The front ball bearing of a motor sits in a die-cast shield and must not move endways. Your part clamps its outer ring from behind.

Datum: the shield's rear face, heights rearward, radii from the shaft. The outer ring stands 0.15 mm proud, nominally, and may be 0.12 narrower. Its end face runs from radius 14.3 to 17.5; the inner ring and a 19 mm shaft collar turn inside that.

The shield has six bosses at radius 21. Those at 60, 180 and 300° have M3 threads, 7.2 deep. Those at 0, 120 and 240° have plain 3.2 mm holes, 1.7 deep.

Stay within radius 27. The resin of the winding starts at 3.5 mm, and screw heads count. A push on the shaft brings 68 N rearward. It runs dry, near 100 °C. Quantity: 200,000 a year.

The clamp has to be thin, because only 3.5 mm is free and the screw heads must fit in it. I use 2.5 mm S355 plate with M3 countersunk screws that lie flush. With the ring 0.15 proud, the back is at 2.65 mm, so 0.85 stays free to the resin. A pan head, 2.4 mm high, would hit it.

The 30 mm bore lands on the ring from radius 15 outward and keeps clear of everything that turns. The plate rests on the ring, not on the shield. At the nominal seat depth even the narrowest ring leaves 0.03 mm, so it is still clamped, but a seat turned 0.03 mm too deep would leave it loose. The shield's drawing must therefore hold that depth, 10.85 mm from rear face to shoulder, to +0/-0.05 mm.

A 41 mm disc with six ears of 5.5 mm radius reaches 26.5 mm, inside the limit. Three ears take the screws. The other three carry half-sheared pegs, 3 mm across and 1.2 high, which centre the plate in the plain holes. The same progressive die that blanks the plate pushes them out, so they need no extra parts. The 68 N is only 23 N a screw. Zinc plated.

The model, in CadQuery:

```python
"""Bearing retainer. Three half-sheared pegs centre and clock it on the shield; its screws lie flush, clear of the winding.

z = 0 is the plate's front face, which lies on the bearing's outer ring, 0.15 behind the shield's rear face; +z points rearward."""

import math
import cadquery as cq

SUNK_HEAD_D = 6.72  # ISO 10642 M3
CLEAR = {2.5: 2.9, 3: 3.4}
HUB_SCREW_R = 21
RETAINER_BORE, RETAINER_D, RETAINER_T, RETAINER_EAR_R, RETAINER_BLEND = 30, 41, 2.5, 5.5, 3
RETAINER_TURN = 60
RETAINER_PEG_D = 3
RETAINER_PEG_H = 1.2
HOLDER_SCREWS, RETAINER_SCREWS = (
    [
        (HUB_SCREW_R * math.cos(math.radians(turn + a)), HUB_SCREW_R * math.sin(math.radians(turn + a)))
        for a in (0, 120, 240)
    ]
    for turn in (0, RETAINER_TURN)
)
RETAINER_PEGS = HOLDER_SCREWS  # on the three bosses with plain holes; the screws of the motor's seal holder enter these from the front

retainer_outline = (
    cq.Workplane("XY")
    .circle(RETAINER_D / 2)
    .extrude(RETAINER_T)
    .pushPoints(RETAINER_SCREWS + RETAINER_PEGS)
    .circle(RETAINER_EAR_R)
    .extrude(RETAINER_T)
    .edges("|Z")
    .filter(lambda e: math.hypot(e.Center().x, e.Center().y) < HUB_SCREW_R)
    .fillet(RETAINER_BLEND)
)

pegs = cq.Workplane("XY").pushPoints(RETAINER_PEGS).circle(RETAINER_PEG_D / 2).extrude(-RETAINER_PEG_H)

retainer = (
    retainer_outline
    .faces(">Z").workplane(origin=(0, 0, 0))
    .hole(RETAINER_BORE)
    .faces(">Z").workplane(origin=(0, 0, 0))
    .pushPoints(RETAINER_SCREWS)
    .cskHole(CLEAR[3], SUNK_HEAD_D, 90)
    .union(pegs)
    .faces(">Z").workplane(origin=(0, 0, 0))
    .pushPoints(RETAINER_PEGS)
    .circle(RETAINER_PEG_D / 2)
    .cutBlind(-RETAINER_PEG_H)
)

result = retainer
```
